A router carriage finds its home position when a roller switch on it rides onto a fixed cam at the right end of the gantry beam. Design the cam. Heights are from the beam's top, lengths from the inner face of the end plate, depths from the beam's front face.

The roller's lowest point is at 7.5 mm when free. The switch trips at 9.5 mm and bottoms at 10.3 mm. Its trip point scatters by 0.8 mm, so each switch is set in slots, 1.25 mm up or down. The roller is 3 mm wide, centred at 36.7 mm depth. At the carriage's hard stop it is 33 mm from the end plate, and the switch should trip about 5 mm before that, at 50 mm/s. The end plate has an M4 clearance hole at 5 mm height and 38.5 mm depth. A belt clamp fills the space up to 28.5 mm depth. At the hard stop the carriage's motor plate comes to 40 mm from the end plate, 3 mm above the beam and up to 33.5 mm depth. 200 a year.

The switch leaves a narrow window: the cam's top must be above 9.5 mm to trip it and below 10.3 mm to spare it. I make the cam 10 mm high. The trip point scatters by as much as this window, so each switch must be set to the cam in its slots.

Its nose is 6 mm high, under the free roller, so the roller always meets the slope and never the end face. The slope rises 4 mm at 30 degrees, which takes 6.9 mm. With a total length of 44 mm, the flat begins 37 mm from the end plate. The switch trips just before the roller reaches it, about 5 mm before the hard stop.

The profile is laser cut from 8 mm 6061-T6 plate. That thickness covers the 3 mm roller and keeps 6 mm clear of the belt clamp. The motor plate is closer: at the hard stop it overlaps the nose by 4 mm, 1 mm in front of it, so the cam must not be thicker toward the front. One M4 thread, 12 mm deep in the end, takes a screw through the end plate. The cam sits on the beam, so it cannot turn under the roller.

CAD program (CadQuery, mm):

```python
"""X home cam, lying on its side: x runs from the nose to the end plate, y is the height above the beam, and z runs forward from the cam's rear face."""

import math
import cadquery as cq

PITCH = {2: 0.4, 3: 0.5, 4: 0.7, 5: 0.8}
TAP_DRILL = {2: 1.6, 3: 2.5, 4: 3.3, 5: 4.2}
DRILL_PAST = 2  # pitches of drilled hole under a blind thread
DRILL_POINT = 0.3  # of a 118 degree drill, in diameters
RAMP_ANGLE, RAMP_H = 30, 4
RAMP_L = RAMP_H / math.tan(math.radians(RAMP_ANGLE))
X_CAM_L = 44
X_CAM_H = 10
X_CAM_T = 8
END_TAP = 12


def tapped_blind(origin, size, depth):
    """A blind tapped hole that runs from origin along -x."""
    d = TAP_DRILL[size]
    drill_depth = depth + DRILL_PAST * PITCH[size]
    return (
        cq.Workplane("XY", origin=origin)
        .polyline([
            (0, 0),
            (0, size / 2),
            (-depth, size / 2),
            (-depth, d / 2),
            (-drill_depth, d / 2),
            (-drill_depth - DRILL_POINT * d, 0),
        ])
        .close()
        .revolve(360, (0, 0, 0), (1, 0, 0))
    )


def cam_outline(length, height):
    """A home switch's cam, from its nose."""
    return [(0, 0), (length, 0), (length, height), (RAMP_L, height), (0, height - RAMP_H)]


cam = (
    cq.Workplane("XY")
    .polyline(cam_outline(X_CAM_L, X_CAM_H))
    .close()
    .extrude(X_CAM_T)
    .cut(tapped_blind((X_CAM_L, X_CAM_H / 2, X_CAM_T / 2), 4, END_TAP))
)

result = cam
```
